The grip motor of a rotary gripper has its rotor, a gear and a brake on one shaft. Positions are from the shaft's tail end, in mm.

- Brake disc 1.5 thick, at 1.2 to 2.7. Its bore is 3.1 with a flat 1.05 from the axis. The disc must slide freely along the shaft and is put on blind, over the tail.
- Ball bearings, bore 3, width 3, at 16 to 19 and 56 to 59.
- Rotor 28 long, bore 3.05, bonded on from 23, with a hub that runs on to the front bearing at 56; a spring between it and the tail bearing preloads both bearings.
- Sun gear at 59 to 63.6, bore 2.0, pressed on. Its tooth roots are 3.93 across.
- Motor torque up to 28 mN m; the brake holds 20 mN m. 4,600 rpm.

Make 1,500 a year.

Both bearings, the rotor and the disc fit a 3 mm shaft, so I start from hardened bar of that size and grind it all along, with no step between the bearings. Only the gear's end is ground down further, to 2.006 mm, because a 3 mm bore would leave under 0.5 mm below the gear's tooth roots. Torsion there is 28 / 1.58 = 18 MPa.

The press is light because the gear is small: 0.025 mm on a 2 mm bore would put 206,000 x 0.025 / 2 = 2,600 MPa at the gear's bore, and its heat-treated alloy steel yields at about 900. I grind the seat to within 0.001 mm either way, and ask the gear's designer for a bore honed to 2.000 mm, also within 0.001, which gives 0.004 to 0.008 mm of interference. That stays under 830 MPa and still holds about 400 mN m at a friction of 0.1.

At the tail a flat is milled 1 mm from the axis and 4 mm long. The disc needs only 1.5 mm of it, so it can slide without reaching the flat's end. The brake's 20 mN m puts about 18 N on the edge of the flat, which hardened steel bears without a dent. A 0.8 mm chamfer on the tail guides the disc on, since nobody can see it go.

The model, in FreeCAD:

```python
"""Motor shaft. Ground bar, stepped for the motor pinion, with a flat for the brake's disc. z = 0 is the tail."""

import FreeCAD as App
import Part
from FreeCAD import Vector

EDGE = 0.3
MOTOR_BEARING = (3, 7, 3)  # 683ZZ
PLANET_W = 4
CARRIER_T = 2.5
FLOAT = 0.1
STAGE_H = PLANET_W + CARRIER_T + 2 * FLOAT
OUTPUT_Z = 128.3  # from the gripper's foot to the gearbox's last planet carrier
CARRIER_Z = [OUTPUT_Z - k * STAGE_H for k in (2, 1, 0)]
PLANET_Z = [z - FLOAT - PLANET_W for z in CARRIER_Z]
RING_Z = PLANET_Z[0]  # lower end of the gearbox's housing, from the foot too
PINION_PRESS = 0.006  # interference of the motor pinion; much more would burst its small hub
THRUST = (6.4, 19, 0.5)
WALL_TOP = RING_Z - FLOAT - THRUST[2]
WALL_T = 4
STATOR_L = 28
WINDING_H = 3
STATOR_TOP = WALL_TOP - WALL_T - WINDING_H - 1
STATOR_Z = STATOR_TOP - STATOR_L
REAR_SPIGOT_H = 3
REAR_FLANGE_T = 1.5
SPRING_FITTED = 4
MOTOR_END_Z = STATOR_Z - SPRING_FITTED - REAR_SPIGOT_H  # the tail bearing ends there too
NECK_TOP = MOTOR_END_Z - REAR_FLANGE_T
SHAFT_D = MOTOR_BEARING[0]
SHAFT_END_D = 2
BRAKE_L = 10
BRAKE_TOP = NECK_TOP - 4.5
BRAKE_Z = BRAKE_TOP - BRAKE_L
TAIL_FLAT = 1
TAIL_FLAT_L = 4
TAIL_LEAD = 0.8


def lathe_section(*points):
    """Half the section of a turned piece, from (diameter, z); a third number chamfers that corner."""
    corners = [Vector(p[0] / 2, 0, p[1]) for p in points]
    outline = []
    for i, p in enumerate(points):
        corner = corners[i]
        if len(p) == 3:
            for neighbour in (corners[i - 1], corners[(i + 1) % len(corners)]):
                outline.append(corner + (neighbour - corner).normalize() * p[2])
        else:
            outline.append(corner)
    return Part.Face(Part.makePolygon(outline + outline[:1]))


shoulder, seat = WALL_TOP - BRAKE_Z, SHAFT_END_D + PINION_PRESS
end = shoulder + RING_Z - WALL_TOP + PLANET_W
section = lathe_section((0, 0), (SHAFT_D, 0, TAIL_LEAD), (SHAFT_D, shoulder), (seat, shoulder), (seat, end, EDGE), (0, end))
shaft = section.revolve(Vector(0, 0, 0), Vector(0, 0, 1), 360)
shaft = shaft.cut(Part.makeBox(SHAFT_D, SHAFT_D, TAIL_FLAT_L, Vector(TAIL_FLAT, -SHAFT_D / 2, 0)))

result = shaft
Part.show(result)
```
